Users open the slide clamp of a microscope stage by pulling a flat, swinging arm with one fingertip. This part is what the finger pulls.

- The arm is hard stainless sheet, 1 mm thick. It has a 3 mm hole, countersunk at 90 degrees to 4 mm on the underside.
- The arm sweeps 0.2 mm above a painted plate; its underside must stay flush.
- Normal pull is up to 4 N, sideways. A rough pull against the arm's stop may reach 20 N at the tip.
- The part may stand at most 10 mm above the arm, and must not work loose or turn sharp against the skin.
- It is touched all day and wiped clean.
- One per stage, 2,000 a year.

A fingertip needs something to hook behind, but not much: I give it a plain post 5.5 mm in diameter and 7 mm high, with a 0.6 mm chamfer on top for the skin.

The fixing is the harder part, with 1 mm of sheet and nothing allowed below it. A 2.96 mm peg passes through the hole and is riveted into the countersink, flush underneath. The post's shoulder then bears on the arm all round and steadies it.

The rough pull bends the peg at the shoulder. 20 N x 7 mm = 140 N mm on a section modulus of 2.55 mm³ gives 55 MPa, which is low for stainless steel.

It is turned from 304 bar. That is soft enough to rivet and stands sweat without a coating. The program draws the pin as riveted, and that 4 mm head would not pass the 3 mm hole. So the peg is turned straight, 2.96 mm in diameter and 1.25 mm long: the 0.25 mm that stands out under the arm fills the countersink, and any surplus is dressed flush.

The part in OpenSCAD (millimetres):

```openscad
// Finger pin, drawn as riveted, not as turned; z = 0 is the arm's top face.

$fn = 96;

PLAY = 0.04;
JAW_T = 1;
FINGER_D = 5.5;
FINGER_H = 7;
PEG_HOLE = 3;  // the arm's hole
RIVET_D = 4;   // and its countersink at the underside
PEG_D = PEG_HOLE - PLAY;

// a peg, riveted flush into its countersink
RIVET_PROFILE = [
    [RIVET_D, -JAW_T],
    [PEG_D, (RIVET_D - PEG_D) / 2 - JAW_T]
];
FINGER_PROFILE = [
    [PEG_D, 0],
    [FINGER_D, 0],
    [FINGER_D, FINGER_H - 0.6],
    [FINGER_D - 1.2, FINGER_H]
];
profile = concat([[0, -JAW_T]], RIVET_PROFILE, FINGER_PROFILE, [[0, FINGER_H]]);

rotate_extrude()
    polygon([for (p = profile) [p[0] / 2, p[1]]]);
```
